This part links a tapped port in a PTFE waste cap to the nut and ferrule that grip a 1/8 inch tube; the tube runs through it unbroken. All heights are from the port's mouth. The port is G1/8, threaded 8 mm deep, drilled 8.8 mm to -9.5 mm, with a 118° floor leading to a 3.4 mm bore. At +22.7 mm it must support the flat back of a ferrule, 7.5 mm outside and 3.3 mm in bore. The nut, M9 x 1 with 7.5 mm of thread, has its open end at +16.5 mm and travels down by up to 0.8 mm. Tightening it takes 0.2 N m and thrusts 215 N on the ferrule; loosening takes 0.13 N m and must not unscrew this part. A knock of 10 N strikes the nut at +29.5 mm. A twin stands 22 mm away, and both pass a 36 mm opening. Solvent vapour, steam at 121 °C; 10,000 a year.

It must lock in its port without adhesive, seal there, and offer a square end to the ferrule. PTFE takes the solvents and steam; hexagon bar, sawn and turned at both ends, gives the grip without milling.

- **Port end:** a taper R1/8 thread, drawn plain, goes in 6.5 mm. That is 2.5 mm past its gauge plane, so it overlaps by 2.5/16 = 0.16 mm and locks. A 118° tip, 4 to 8 mm across, seats on the floor ahead of the thread.
- **Hexagon:** 12 mm across flats and 7 mm long, for holding while the nut turns. Two such hexagons span 35.9 mm and pass the opening.
- **Nut end:** M9 with a 0.7 mm lead-in and a flat face. The ferrule bears on 31.6 mm², so 215 N gives 6.8 MPa; creep is the limit here.
- **Knock:** 10 × 29.5 = 295 N mm on the 8.6 mm thread core gives 4.9 MPa.

The part in CadQuery (millimetres):

```python
"""Stem. z = 0 is the port's mouth."""

from math import cos, radians, tan
import cadquery as cq

COLLAR_H = 25
SHOULDER_T = 2.5
BORE_D = 3.4
FLANGE_T = 2.5
BOSS_H = 9.5
EDGE = 0.3  # broken edges and corners
PIPE_D = 9.73
PIPE_DRILL = 8.8
PIPE_ENGAGED = 6.5  # screwed home at 0.4 N m, 2.5 past its gauge plane, the taper locks the stem against the nut's torque
PORT_DEPTH = 9.5
FLOOR_ANGLE = 118
TIP_D, TIP_FACE_D = 8, 4  # the stem's tip seats on the port's floor, ahead of the thread
THREAD_D = 9
HEX_AF, HEX_FACE_D, HEX_CHAMFER = 12, 11.6, 30
NUT_L, NUT_TOP = 13, 61.5
NUT_DEPTH = 9
RUN_OUT = 1.5
STEM_HEX_H = 7
LEAD_IN = 0.7
SEAT_D, SEAT_ANGLE = 6.5, 30  # a cone of 60 degrees included in the nut's solid end
FERRULE_L = 5
NOSE_D = 4


def slope(degrees):
    return tan(radians(degrees))


CEILING = COLLAR_H - SHOULDER_T
FLANGE_Z = CEILING - FLANGE_T
INSERT_TOP = FLANGE_T + BOSS_H
STEM_Z = FLANGE_Z + INSERT_TOP
NUT_Z = NUT_TOP - NUT_L
FERRULE_Z = NUT_Z + NUT_DEPTH + (SEAT_D - NOSE_D) / 2 / slope(SEAT_ANGLE) - FERRULE_L
STEM_H = FERRULE_Z - STEM_Z
TIP_Z = -PORT_DEPTH - (PIPE_DRILL - TIP_FACE_D) / 2 / slope(FLOOR_ANGLE / 2)
TIP_L = (TIP_D - TIP_FACE_D) / 2 / slope(FLOOR_ANGLE / 2)
HEX_CORNER_D = HEX_AF / cos(radians(30))


def hexagon(height):
    """A length of hexagon bar with its corners turned off at both ends."""
    face = HEX_FACE_D / 2
    apex = face + height / 2 / slope(HEX_CHAMFER)  # the two turning cones meet at mid-height, clear of the corners
    turned = (
        cq.Workplane("XZ")
        .polyline([(0, 0), (face, 0), (apex, height / 2), (face, height), (0, height)])
        .close()
        .revolve(360, (0, 0, 0), (0, 1, 0))
    )
    return cq.Workplane("XY").polygon(6, HEX_CORNER_D).extrude(height).intersect(turned)


middle, tip, stud, r = hexagon(STEM_HEX_H), TIP_D / 2, PIPE_D / 2, THREAD_D / 2
stem = (
    cq.Workplane("XZ")
    .polyline([
        (0, TIP_Z), (TIP_FACE_D / 2, TIP_Z), (tip, TIP_Z + TIP_L), (tip, -PIPE_ENGAGED), (stud, stud - tip - PIPE_ENGAGED),
        (stud, RUN_OUT), (r, RUN_OUT), (r, STEM_H - LEAD_IN), (r - LEAD_IN, STEM_H), (0, STEM_H),
    ])
    .close()
    .revolve(360, (0, 0, 0), (0, 1, 0))
    .union(middle.translate((0, 0, RUN_OUT)))
    .faces(">Z")
    .workplane(origin=(0, 0, 0))
    .cskHole(BORE_D, BORE_D + 2 * EDGE, 90)
)

result = stem
```
